Servo motor shaft, carrying the rotor core between two bearings. Zero is the flange face, plus toward the driven end, in mm.

- Coupling: 19 k6 up to +40, plain, M6 centre hole. A rubber seal lip runs between +0.5 and +7.5.
- Front bearing, bore 20: -3 to -17, fixed both ways; circlip 20 x 1.2 in front.
- Core, bore 22.00, from -29 to -71, with a loose 2 mm disc at each end. Each has two opposite tabs, 3.9 wide, reaching in to radius 10.0.
- Rear bearing, bore 15: -89 to -100.
- A hub with a 12.00 socket, 5 deep, clamps this bearing's inner ring from behind, on an M6 stud.
- 500 N sideways at +20, 100 N inward, 7.1 N m, 8000 rpm.
- 30,000 a year.

C45 is strong enough by far and its seal track can be hardened. The shaft is turned and its seats are ground.

The diameters fall away from a 26 collar in the middle: 20.01 and 19 forward, 22.04, 19.2, 15.01 and 11.98 to the rear. So every part slides on from its own end. The collar stops the front bearing on one side and the core's front disc on the other.

The side load bends it most under the front bearing's middle: 500 N x 30 mm = 15 N m, or 19 MPa.

The core presses on by 0.04. Two opposite keyways, 4 wide with floors 9.7 from the axis, take the tabs and keep the shaft in balance. They run on into the collar, so the front disc's tabs find full width.

The rear bearing's seat stops 0.3 short of the bearing's face, so the hub clamps the ring and not the shaft. Both ends have M6 threads with 60 degree centres.

The model, in build123d:

```python
"""Shaft."""

import functools
import math
from build123d import *

DOWN = (Align.CENTER, Align.CENTER, Align.MAX)
LEAD_IN = 0.3
M6, M6_PITCH = 6, 1
DRILL_POINT = 140
FRONT_BORE = 20
FRONT_W = 14
REAR_BORE = 15
REAR_W = 11
FRONT_BEARING_Z, REAR_BEARING_Z = -3, -89  # their front faces
BEARING_PRESS = 0.01
SHAFT_CLIP_GROOVE = 19
SHAFT_CLIP_SLOT = 1.3
SHAFT_D, SHAFT_L, SHAFT_CHAMFER = 19, 40, 1
CENTRE_THREAD, CENTRE_DRILLED, CENTRE_MOUTH = 16, 21, 9.6
COLLAR_D, CORE_SEAT_D, NECK_D = 26, 22, 19.2
STUB_D, STUB_END_Z = 12, -104.5  # pilot of the encoder hub
STUB_THREAD, STUB_DRILLED, STUB_MOUTH = 11, 14, 8  # M6 for its stud
CORE_PRESS = 0.04  # before the seat gets its straight knurl
KEY_W, KEY_H = 4, 1.3  # two keyways for the tabs of laminations and discs, opposite each other for balance
SHEET = 0.5
SHEETS = 84
STACK, STACK_Z = SHEETS * SHEET, -29
DISC_T = 2
HUB_PLAY = 0.02
STACK_END_Z = STACK_Z - STACK
CORE_SEAT_Z, CORE_SEAT_END_Z = STACK_Z + DISC_T, STACK_END_Z - DISC_T - 2
KEY_FROM_Z, KEY_TO_Z = CORE_SEAT_Z + 0.2, CORE_SEAT_END_Z - 1  # middles of the keyways' round ends
FRONT_BEARING_END_Z = FRONT_BEARING_Z - FRONT_W
REAR_BEARING_END_Z = REAR_BEARING_Z - REAR_W


def turned(points, rounds=()):
    """A (radius, z) outline revolved about Z; rounds: (index of a corner, its radius)."""
    with BuildPart() as part:
        with BuildSketch(Plane.XZ) as outline:
            Polygon(*points, align=None)
            for index, radius in rounds:
                fillet(outline.vertices().sort_by_distance((*points[index], 0))[0], radius)
        revolve(axis=Axis.Z)
    return part.part


def ring(outer, inner, length):
    with BuildPart() as part:
        with BuildSketch():
            Circle(outer / 2)
            Circle(inner / 2, mode=Mode.SUBTRACT)
        extrude(amount=length)
    return part.part


def tapped_hole(size, pitch, thread, drilled):
    """A blind tapped hole from z = 0 down, with its tap drill and the drill's point."""
    core = (size - pitch) / 2
    point = core / math.tan(math.radians(DRILL_POINT / 2))
    return turned([(0, 0), (size / 2, 0), (size / 2, -thread), (core, -thread), (core, -drilled), (0, -drilled - point)])


def shaft_steps():
    """Each diameter from the drive end back: diameter, front, rear."""
    return [(SHAFT_D, SHAFT_L, 0), (FRONT_BORE + BEARING_PRESS, 0, FRONT_BEARING_END_Z), (COLLAR_D, FRONT_BEARING_END_Z, CORE_SEAT_Z),
            (CORE_SEAT_D + CORE_PRESS, CORE_SEAT_Z, CORE_SEAT_END_Z), (NECK_D, CORE_SEAT_END_Z, REAR_BEARING_Z),
            (REAR_BORE + BEARING_PRESS, REAR_BEARING_Z, REAR_BEARING_END_Z + LEAD_IN), (STUB_D - HUB_PLAY, REAR_BEARING_END_Z + LEAD_IN, STUB_END_Z)]


def shaft_outline():
    """(radius, z) from the drive end back; each step has a lead-in on the side that faces its end of the shaft."""
    points = []
    for diameter, front, rear in shaft_steps():
        r, lead = diameter / 2, SHAFT_CHAMFER if diameter == SHAFT_D and front == SHAFT_L else LEAD_IN
        points += [(r - lead, front), (r, front - lead)] if front >= FRONT_BEARING_END_Z else [(r, front)]
        points += [(r, rear + lead), (r - lead, rear)] if rear <= CORE_SEAT_Z else [(r, rear)]
    return points


@functools.cache
def make_shaft():
    with BuildPart() as shaft:
        add(turned([(0, SHAFT_L), *shaft_outline(), (0, STUB_END_Z)]))
        # circlip groove, keyways, and the threaded centre hole in each end
        with Locations((0, 0, FRONT_BEARING_Z)):
            add(ring(COLLAR_D, SHAFT_CLIP_GROOVE, SHAFT_CLIP_SLOT), mode=Mode.SUBTRACT)
        for side in (1, -1):
            with BuildSketch(Plane((0, side * (CORE_SEAT_D / 2 - KEY_H), 0), x_dir=(0, 0, 1), z_dir=(0, side, 0))):
                with Locations(((KEY_FROM_Z + KEY_TO_Z) / 2, 0)):
                    SlotCenterToCenter(KEY_FROM_Z - KEY_TO_Z, KEY_W)
            extrude(amount=COLLAR_D / 2, mode=Mode.SUBTRACT)
        for end, thread, drilled, mouth in ((Pos(0, 0, SHAFT_L), CENTRE_THREAD, CENTRE_DRILLED, CENTRE_MOUTH), (Pos(0, 0, STUB_END_Z) * Rot(180, 0, 0), STUB_THREAD, STUB_DRILLED, STUB_MOUTH)):
            with Locations(end):
                add(tapped_hole(M6, M6_PITCH, thread, drilled), mode=Mode.SUBTRACT)
                Cone(0, mouth / 2, mouth / 2 / math.tan(math.radians(30)), align=DOWN, mode=Mode.SUBTRACT)
    return shaft.part


result = make_shaft()
```
